- Takes up the spread in length of a hobby servo held endwise between two acrylic plates, so that it neither rattles nor bends them.
- The gap between the end of the case and the plate is 1.3 mm nominal, from 0.8 to 1.6 mm as cases vary.
- Wanted push: about 20 N, and never more than 35 N.
- The end of the case is 20 mm wide. An ear of 18.5 x 3 mm sticks out of it, through the gap and into the plate.
- A 5 mm hexagon post has its axis 14.5 mm from the middle of the ear, in line with the ear's long side. The plate is 18.5 mm wide across that line.
- It stays squeezed for the life of the robot, indoors.
- 1,200 a year.

The push must stay gentle while the gap doubles, which rules out a hard shim. A soft foam does it: microcellular polyurethane, which takes little set under lasting squeeze.

At 2 mm free thickness the pad is squeezed by 35% in the nominal gap. This foam then gives about 0.1 MPa, and on the roughly 200 mm² that really touches the case that is some 20 N. The extremes of case length give about 15 and 35 N.

The outline is 22.5 x 15 mm, just clear of the post. A slot of 18.5 x 3 mm fits the ear exactly, so the pad slips over it and stays in place during assembly without glue. That leaves 2 mm of foam at each end of the slot. It is cut by laser from sheet, with small radii in the corners against tearing.

The model, in build123d:

```python
"""Hip pad. Slips over the squeezed servo's ear, between the case and the hip base. Drawn at its free thickness."""

from build123d import *

EAR_T = 3
EAR_W = 18.5
PAD_T = 2
PAD_L, PAD_W, PAD_CORNER, PAD_SLOT_CORNER = 22.5, 15, 1, 0.5

with BuildPart() as pad:
    with BuildSketch():
        RectangleRounded(PAD_L, PAD_W, PAD_CORNER)
        RectangleRounded(EAR_W, EAR_T, PAD_SLOT_CORNER, mode=Mode.SUBTRACT)
    extrude(amount=PAD_T / 2, both=True)

result = pad.part
```
